A toy vehicle's battery lies in a bay in its belly; this part closes the bay. All sizes in mm from the axis of a threaded M2.5 insert in the shell.

- Opening: 72.4 wide, from 41.5 ahead of the axis to 5.7 behind it, in a wall 1.5 thick. A ledge runs round its sides and rear.
- The insert's mouth is 4.7 below the outer face, in a Ø5 pocket, 0.8 deep, in the floor of a Ø9.2 recess that is 3.9 deep.
- The bay's front wall has two slots, 8.6 wide, 16 each side of the middle, just inside the shell's wall.
- The pack, 40 g, ends 3.5 inside the wall and must not rattle.
- Toy safety: opens only with a tool, and the fastener must stay with the part.
- Nothing may stand out from the belly, which slides over sills.
- Needed: 50,000 a year.

One screw has to do, so the front edge hooks in. Two tongues, 8 mm wide and 1.6 thick, reach 3 mm past the opening's edge into the slots. The door swings shut on them.

It is a plate of ABS, 1.5 mm thick, moulded flat and parted on its inner face; tongues and boss lie on one side of that plane.

Around the screw a boss fills the shell's recess and rests on its floor, so tightening doesn't bend the plate. The head sits in a hole 2.2 mm deep, just below the surface, with 1.7 mm of material under it. The 2.7 mm hole suits a waisted M2.5 screw that a clip behind the boss keeps captive.

The inner face is left flat for a 5 mm foam pad. Squeezed to 3.5 mm, the pad stops the pack from rattling. Four grooves, 0.3 mm deep, give a thumb some grip without standing out.

CAD program (build123d, mm):

```python
"""Battery door, drawn with its outer face up, at z = 18.5. The insert's axis stands at x = 13, y = 0; the front is toward -x."""

import math
from build123d import *

WALL = 1.5
DRAFT = 1
HEAD_ROOM_R = 2.7
BASE_ROWS = [(-34, 46.3, 9, 42, 16.5), (60, 46.3, 9, 42, 16.5), (79, 45, 7.5, 41, 13), (85, 42, 4, 39, 7.5)]
BELLY_ROWS = [(-116, 30.5, 1.5, 27.5, 2.8), (-110, 33.7, 2.4, 28, 4.8), (-79, 41, 10, 34, 16.5), (-70, 42.5, 11, 37, 18.5), (-50, 43, 11, 38, 18.5), (-44, 45.7, 11, 40.5, 18.5),
              (-34, 46.3, 11, 41.5, 18.5), (22, 46.3, 11, 41.5, 18.5), *BASE_ROWS[1:]]
BELLY = BELLY_ROWS[3][4]
BAY_X = (-28.5, 6.5)
DOOR_END, DOOR_Y, DOOR_SCREW, DOOR_SEAT, DOOR_FLOOR = 18.5, 36, (13, 0), 14.6, 1.7
TONGUES_Y, TONGUE_W = (-16, 16), 8


def tan(angle):
    return math.tan(math.radians(angle))


def box(x0, x1, y0, y1):
    return [(x0, y0), (x1, y0), (x1, y1), (x0, y1)]


def row(points, pitch, count):
    return [[(x + k * pitch[0], y + k * pitch[1]) for x, y in points] for k in range(count)]


def inset(points, distance):
    """The outline with each side moved inward."""
    corners = [Vector(*p) for p in points]
    sides = list(zip(corners, corners[1:] + corners[:1]))
    hand = math.copysign(1, sum(a.cross(b).Z for a, b in sides))
    normals = [Vector(0, 0, hand).cross(b - a).normalized() for a, b in sides]
    moved = [p + (m + n) * (distance / (1 + m.dot(n))) for p, m, n in zip(corners, normals[-1:] + normals, normals)]
    return [(p.X, p.Y) for p in moved]


def pad(points, z0, z1, slope=DRAFT):
    """A drafted pad or pocket that has the outline at z0 and narrows toward z1."""
    with BuildPart() as part:
        for z in (z0, z1):
            with BuildSketch(Plane.XY.offset(z)):
                Polygon(*inset(points, abs(z - z0) * tan(slope)), align=None)
        loft(ruled=True)
    return part.part


def turned(profile, at=(0, 0)):
    """A body of revolution from (radius, z) corners."""
    with BuildPart() as part:
        with BuildSketch(Plane.XZ):
            Polygon(*profile, align=None)
        revolve(axis=Axis.Z)
    return Pos(*at) * part.part


def cone(at, radius, z0, z1, slope=DRAFT):
    """A drafted round boss or recess that has the radius at z0 and narrows toward z1."""
    return turned([(0, z0), (radius, z0), (radius - abs(z1 - z0) * tan(slope), z1), (0, z1)], at)


FLOOR = BELLY - WALL

with BuildPart() as door:
    add([pad(box(BAY_X[0] + 0.25, DOOR_END, -DOOR_Y, DOOR_Y), FLOOR, BELLY, 10), cone(DOOR_SCREW, 4.2, FLOOR + 0.1, DOOR_SEAT, 3)]
        + [pad(box(BAY_X[0] - 3, BAY_X[0] + 3, y - TONGUE_W / 2, y + TONGUE_W / 2), FLOOR, FLOOR - 1.6, 5) for y in TONGUES_Y])
    add([cone(DOOR_SCREW, HEAD_ROOM_R + 0.1, BELLY, DOOR_SEAT + DOOR_FLOOR, 2), cone(DOOR_SCREW, 1.35, DOOR_SEAT, BELLY, 0)]
        + [pad(grip, BELLY, BELLY - 0.3, 20) for grip in row(box(-10, -8.5, -12, 12), (3, 0), 4)], mode=Mode.SUBTRACT)

result = door.part
```
